Operators start and stop a factory vehicle from a group of six panel devices on its console. This part holds them.

From the centre of the console's opening, across and up:

- The opening is 166 x 158 mm. Round it are four M4 threads at ±94, ±90.
- Six devices of the 22 mm type (22.3 mm holes), in three rows of two: selector and emergency stop on top, green and red buttons, then yellow button and buzzer.
- The stop's head is 40 mm across, the buttons' collars are 29 mm and the buzzer's is 36 mm. At least 5 mm must stay free between neighbours. Ring nuts behind are 30 mm across corners.
- A palm may hit the stop with 200 N; the surface should give less than 1 mm.
- The group should be wired on the bench and go in as one piece.
- 40 a year, indoors.

Fitted with its devices, a separate flat plate can be wired on the bench and dropped into the console from the front. I cut it from 2 mm DC01 and powder coat it.

At 206 x 198 mm it overlaps the opening by 20 mm all round, which takes the four 4.5 mm screw holes. Corners have a 3 mm radius.

The device holes lie 82 mm apart across and 42 mm apart up the plate. The closest pair, the 40 mm stop head and the red button's collar below it, then keeps 7.5 mm free. The ring nuts stay inside the opening.

For stiffness I take a square plate of 160 mm, simply supported, with 200 N in the middle. It gives 0.0116 x 200 x 160² / 151,000 = 0.4 mm, before the holes are counted. The stop sits off centre, which helps.

The part in FreeCAD (millimetres):

```python
"""Button plate."""

import FreeCAD as App
import Part
from FreeCAD import Vector

CLEAR = {3: 3.4, 4: 4.5, 5: 5.5, 6: 6.6, 8: 9, 10: 11}


def pairs(x, *ys):
    """Points left and right of the middle."""
    return [(side * x, y) for y in ys for side in (-1, 1)]


SKIN = 2
PANEL_W = 206
PANEL_H = 198
PANEL_SCREWS = pairs(94, -90, 90)
DEVICE_HOLE = 22.3  # IEC 60947-5-1 panel hole
DEVICES = pairs(41, 38, -4, -46)


def holes(d, points):
    """Round holes through the plate."""
    return [Part.makeCylinder(d / 2, SKIN + 2, Vector(x, y, -1)) for x, y in points]


plate = Part.makeBox(PANEL_W, PANEL_H, SKIN, Vector(-PANEL_W / 2, -PANEL_H / 2, 0))
corners = [
    e for e in plate.Edges
    if abs(e.Vertexes[0].Z - e.Vertexes[-1].Z) > SKIN / 2
]
plate = plate.makeFillet(3, corners)

result = plate.cut(holes(CLEAR[4], PANEL_SCREWS) + holes(DEVICE_HOLE, DEVICES))
Part.show(result)
```
